Wanted: the lid for a gear case that swings with a robot vacuum's right wheel. It keeps dust out, holds the outer ends of the gear shafts, and carries the outer end of the arm's pivot.

Datum: pivot axis, with depth measured outboard from the case's inboard face; x to the axle, y up.

- Case: open face at depth 13. Its outline there is circles of radius 12.9, 14, 16.4 and 19.4 round the four shafts.
- Case screw bosses, for 2.2 mm: (29.5, -9.2), (-2, 14.8), (44, 20.4), each with a recess 7.5 across and 1.2 deep.
- Gear pins, 2 mm, ending at depth 14: (11.9, 8.3) and (29.3, 8.5). Their gears end at 12.1 and need a running face.
- Axle at (48.5, 0): bearing 9 x 4, depth 9 to 13, loaded with 18 N.
- Chassis seat for the pivot: 6.2 across, depth 16.2 to 19.8, up to 30 N.
- Thrust rib of the wheel cover: at depth 15.15, from 6 below the pivot downward. The lid's outer face runs against it.

100,000 a year.

Both a bearing and a pivot hang on this lid, so it takes stiff glass-filled nylon; at 100,000 a year it is moulded.

The plate is 2 mm thick and ends flush with the case's outline. Three spigots 7.2 mm across drop into the recesses at the screws, and the screws' heads sink into the plate. The 7.5 mm recesses cut through the case's wall, so the spigots must fill them to keep dust out: at 6.4 mm across they would leave gaps of 0.55 mm, and at 7.2 mm they leave 0.15 mm. They stand 0.35 mm proud of the plate's edge. The spigot at (29.5, -9.2) would overlap the tips of the second gear's teeth by 0.13 mm, so it is trimmed to clear them by 0.7 mm.

A boss reaches in to depth 9 and holds the bearing in an 8.95 mm seat, a light press. The pins end in blind holes of 2.05 mm, so no dust gets in along them. Round each hole a land 4.2 mm across stands 0.6 mm high. The gears run against these narrow lands, 0.3 mm beyond their nominal ends, and the rest of their faces stays clear.

The pivot is a 6 mm stub, 5 mm long, cored to 2.6 so that it doesn't sink in the mould. With 30 N about 3 mm from its root it sees 90 N mm, or 4.4 MPa.

The part in build123d (millimetres):

```python
"""Right arm lid. The origin is on the pivot axis, at the case's inboard face; x runs to the axle, y up, and depth toward -z.

The left lid is built first, with its depth toward +z, and then mirrored.
"""

from functools import cache
from math import acos, atan2, cos, degrees, dist, radians, sin
from build123d import *

WALL = 2
DRAFT = 0.6
SMALL = 2.2
PRESS = 0.05
ARM_LENGTH = 48.5
CASE_DEPTH = 13
TRUNNION_D = 6
WHEEL_STAGES = [(0.5, 12, 46), (0.6, 12, 46), (0.7, 12, 48)]  # module, pinion, wheel: 58.8 to 1
SHIFT = 0.35
FIRST_GEAR_ANGLE = 35
CASE_EARS = [(29.5, -9.2), (-2, 14.8), (44, 20.4)]
THRUST_D = 4.2
PIN_ROOM = (-2.6, 14.2)


def polar(r, angle, about=(0, 0)):
    return about[0] + r * cos(radians(angle)), about[1] + r * sin(radians(angle))


def bearing_to(a, b):
    return degrees(atan2(b[1] - a[1], b[0] - a[0]))


def discs(places, d):
    with BuildSketch() as s:
        with Locations(*[p[:2] for p in places]):
            Circle(d / 2)
    return s.sketch


def disc(d, at=(0, 0)):
    return discs([at], d)


def section(points):
    """A closed outline; a point with a third item "arc" is the middle of an arc between its neighbours."""
    edges = []
    for before, here, after in zip(points[-1:] + points, points, points[1:] + points[:1]):
        if len(here) == 3:
            edges.append(Edge.make_three_point_arc(before, here[:2], after))
        elif len(after) == 2:
            edges.append(Edge.make_line(here, after))
    with BuildSketch() as s:
        add(Face(Wire(edges)))
    return s.sketch


def prism(sketch, z0, z1, taper=DRAFT):
    """The sketch at z0, extruded to z1; it narrows on the way by the taper."""
    with BuildPart() as p:
        extrude(sketch.moved(Pos(0, 0, z0)), amount=z1 - z0, dir=(0, 0, 1))
    neutral = Plane((0, 0, z0), z_dir=(0, 0, 1 if z1 > z0 else -1))
    return [s.draft([f for f in s.faces() if abs(f.normal_at().Z) < 0.5], neutral, taper) if taper else s for s in p.solids()]


def pad(sketch, z0, z1, taper=DRAFT):
    add(prism(sketch, z0, z1, taper))


def pocket(sketch, z0, z1, taper=DRAFT):
    add(prism(sketch, z0, z1, taper), mode=Mode.SUBTRACT)


def bore(places, d, z0, z1):
    pocket(discs(places, d), z0, z1, 0)


def fit_bore(places, d, mouth, end, lead=0.4):
    """Seats of bearings and pins, with a lead-in chamfer at the mouth."""
    way = 1 if end > mouth else -1
    for at in places:
        cut(turned([(0, mouth), (d / 2 + lead, mouth), (d / 2, mouth + way * lead), (d / 2, end), (0, end)], at=at))


def cut(solids):
    add(solids, mode=Mode.SUBTRACT)


def turned(points, start=0, sweep=360, at=(0, 0)):
    """An (r, z) section revolved about an upright axis."""
    with BuildPart() as p:
        revolve((Plane.XZ * section(points)).face(), Axis.Z, sweep)
    return [p.solid().moved(Location((*at, 0), start))]


def clearance(d):
    return d + 0.3


def centres(stage):
    return stage[0] * (stage[1] + stage[2]) / 2


def tip_radius(stage):
    return stage[0] * (stage[2] / 2 + 1 - SHIFT)


FIRST_GEAR = polar(centres(WHEEL_STAGES[0]), FIRST_GEAR_ANGLE)
AXLE = (ARM_LENGTH, 0)
SPAN, NEAR, FAR = dist(FIRST_GEAR, AXLE), centres(WHEEL_STAGES[1]), centres(WHEEL_STAGES[2])
SECOND_GEAR = polar(NEAR, bearing_to(FIRST_GEAR, AXLE) + degrees(acos((SPAN**2 + NEAR**2 - FAR**2) / (2 * SPAN * NEAR))), FIRST_GEAR)
WHEEL_SHAFTS = [(0, 0), FIRST_GEAR, SECOND_GEAR, AXLE]
WHEEL_ROOMS = [11.4] + [tip_radius(stage) + 0.7 for stage in WHEEL_STAGES]


def lobes(shafts, radii, by, ears=(), ear_r=3.3):
    with BuildSketch() as s:
        for at, r in zip(shafts, radii):
            with Locations(at):
                Circle(r + by)
        if ears:
            with Locations(*ears):
                Circle(ear_r)
    return s.sketch


@cache
def make_left_arm_lid():
    top = CASE_DEPTH + WALL
    with BuildPart() as p:
        pad(lobes(WHEEL_SHAFTS, WHEEL_ROOMS, 1.45, CASE_EARS, 3.25), CASE_DEPTH, top, 0)
        pad(discs(CASE_EARS, 7.2), CASE_DEPTH, CASE_DEPTH - 1.2, 0)  # these fill the recesses, which cut through the case's wall
        pocket(disc(2 * WHEEL_ROOMS[2], SECOND_GEAR), CASE_DEPTH, CASE_DEPTH - 1.2, 0)  # trims the one beside the second gear
        pad(disc(12.4, AXLE), CASE_DEPTH, CASE_DEPTH - 4)
        pad(discs(WHEEL_SHAFTS[1:3], THRUST_D), CASE_DEPTH, CASE_DEPTH - 0.6, 0)  # the gears run against these
        pad(disc(TRUNNION_D), top, top + 5)
        bore([(0, 0)], 2.6, CASE_DEPTH, top + 3.4)
        fit_bore([AXLE], 9 - PRESS, CASE_DEPTH - 4, CASE_DEPTH)  # 684 bearing
        bore([AXLE], 7, CASE_DEPTH, CASE_DEPTH + 0.6)
        fit_bore(WHEEL_SHAFTS[1:3], 2.05, CASE_DEPTH - 0.6, PIN_ROOM[1], 0.5)
        bore(CASE_EARS, clearance(SMALL), CASE_DEPTH - 2, top)
        bore(CASE_EARS, 4.4, CASE_DEPTH + 0.1, top)
    return p.part


piece = make_left_arm_lid()
about = Plane.XY

with BuildPart() as p:
    add(piece)
    mirror(about=about, mode=Mode.REPLACE)

result = p.part
```
